Staff carry a drone's insulated cargo box, 7 kg when full, with one hand on each side, and its thin plastic walls need something to hold. The wall leans out by 5° toward the top and is flat within 0.5 mm over 140 mm of height and 300 mm of length; it must not be pierced, because the space behind it is insulated. With the box in the aircraft two landing legs pass outside the wall, 38 mm off at mid-height and 20 mm at its top; each hand takes 34 N, or about 100 N in a jerk, the box lives outdoors, and 300 grips are needed a year.

Without holes in the wall, the grip must be bonded on, so it needs area more than thickness. I form it from ASA, which stands sunlight, as a hollow blister 1 mm thick. It is light, and its simple mould suits 300 a year.

A flat flange of 150 x 132 mm lies on the wall. Beside and above the blister it is 5 mm wide and below it 53 mm, about 10,500 mm² of bond. A jerk of 100 N shears that by 0.01 MPa, which is very little for an adhesive. At 25 mm off the wall the jerk also pries with 2.5 N m. Over the blister's height of 74 mm that pulls at its lower edge with 34 N, less than 0.5 N per mm, and the wide part of the flange lies there to take it.

The blister rises its full 25 mm only at mid-height, which leaves more than 10 mm to the landing legs. It narrows from 140 x 74 mm at its foot to a ridge of 90 x 22 mm for the fingers. The ridge's edges have an 8 mm radius, which is kind to the hand. The sloping sides also let the part leave its mould.

The side under the ridge is much steeper than the one above it, because the fingers lift by it. At the upper side's 26° off the wall it gives them no ledge: at a friction of 0.3 each hand must also press inward with about 31 N to carry its 34 N, and with about 92 N in a jerk, or the box slips down between them. So I set it 5° off square to the wall, which with the wall's lean makes it a level ledge 24 mm deep, the outer 7 mm of it rounded.

The model, in build123d:

```python
"""Box grip."""

import functools
from build123d import *

BOX_T = 1
GRIP_W = 132
GRIP_L = 150
GRIP_H = 25
GRIP_FLANGE = 5
LEDGE_DROP = 2.1  # over the ledge's depth of 24: 5 degrees off square to the wall, so level on the leaning wall
UP = (Align.CENTER, Align.CENTER, Align.MIN)


def rounded(z, width, length, radius):
    with BuildSketch(Plane.XY.offset(z)) as outline:
        RectangleRounded(width, length, radius)
    return outline.sketch


@functools.cache
def grip_form(wall=0):
    """A blister on the box's side, with a level ledge under its ridge for the fingers; it rises from the flange's face. The box's wall is at z = 0, x runs level along it and y up it."""
    # Foot and ridge: height, length, lower and upper edge, corner radius
    levels = [(BOX_T, GRIP_L - 2 * GRIP_FLANGE, -11 - LEDGE_DROP, GRIP_W / 2 - GRIP_FLANGE, 32),
              (GRIP_H, GRIP_L - 60, -11, 11, 10)]
    with BuildPart() as form:
        # For an even wall the steep ledge is inset by 0.9 of it, the flat upper side by 0.25
        loft([Pos(0, (low + high) / 2 + 0.325 * wall) * rounded(z - wall, length - wall, high - low - 1.15 * wall, corner - wall / 2)
              for z, length, low, high, corner in levels], ruled=True)
        fillet(form.edges().group_by(Axis.Z)[-1], 8 - wall)
    return form.part


with BuildPart() as grip:
    Box(GRIP_L, GRIP_W, BOX_T, align=UP)
    add(grip_form())
    add(grip_form(BOX_T), mode=Mode.SUBTRACT)

result = grip.part
```
